Between a drone's motor and its three-bladed hub lies a part that carries the rim of the spinner, a light cap of 110 mm diameter. Taking the rotor's axis as datum and one blade as zero degrees, the motor offers a 34 mm face with a 10 mm spigot and four M4 screws on a 20 mm circle, at 45 degrees and every 90 degrees on. The cap has a 3 mm locating peg at 51 mm radius and 30 degrees. Hot air from the motor must pass up into the cap, and the finished rotor must be balanced by adding small weights. The fixed housing below has the cap's diameter and ends 2 mm under the motor's face. Speed reaches 3,900 rpm, outdoors. Yearly need: 200.

At 3,900 rpm the rim moves at 22 m/s, and spinning stresses aluminium there by only a megapascal or so. A flat 1.2 mm disc of 6061 is enough, laser cut, tumbled and anodised black. It has the cap's 110 mm diameter and lies wholly above the motor's face, so the 2 mm gap to the housing stays free.

A 10.3 mm hole fits over the spigot, and four 4.5 mm holes pass the motor's screws. Three 30 mm openings midway between the blades let out the hot air. They start at a radius of 20 mm, just outside the 17 mm of the clamped face, and leave a 5 mm rim under the cap.

A 3.4 mm hole takes the cap's peg. Six more at 42 mm radius, 60 degrees apart, take M3 trim screws, so a weight can go close to wherever the rotor is light.

The model, in CadQuery:

```python
"""Spinner backplate."""

import math
import cadquery as cq

CLEAR = {2: 2.4, 3: 3.4, 4: 4.5, 5: 5.5}  # clearance holes, ISO 273 medium
MOTOR_SPIGOT_D = 10
HUB_PCD = 20
BACKPLATE_T = 1.2
TRIM_R, TRIM_HOLES = 42, 6  # for the screws that balance a rotor
BLADES = 3
SPINNER = [(55, 0), (54, 26), (48.5, 56), (38, 85), (25, 107), (13, 119), (4.5, 122)]  # radius, height
SPINNER_PEG, SPINNER_PEG_R, SPINNER_PEG_ANGLE = 3, 51, 30  # keys it to the backplate


def sin(degrees):
    return math.sin(math.radians(degrees))


def cos(degrees):
    return math.cos(math.radians(degrees))


def circle_of(radius, count, start=0):
    """Evenly spaced points on a circle."""
    return [(radius * cos(start + 360 * k / count), radius * sin(start + 360 * k / count)) for k in range(count)]


HUB_SCREWS = circle_of(HUB_PCD / 2, 4, 45)  # the motor's bell: spigot 10, 4 x M4 on a 20 circle


def make_backplate():
    return (
        cq.Workplane("XY")
        .circle(SPINNER[0][0])
        .circle(MOTOR_SPIGOT_D / 2 + 0.15)
        .pushPoints(HUB_SCREWS)
        .circle(CLEAR[4] / 2)
        .pushPoints(circle_of(SPINNER_PEG_R, 1, SPINNER_PEG_ANGLE))
        .circle(CLEAR[SPINNER_PEG] / 2)
        .pushPoints(circle_of(35, BLADES, 60))  # let the motor's hot air up into the spinner, midway between the blades
        .circle(15)
        .pushPoints(circle_of(TRIM_R, TRIM_HOLES, SPINNER_PEG_ANGLE))
        .circle(CLEAR[3] / 2)
        .extrude(BACKPLATE_T)
    )


result = make_backplate()
```
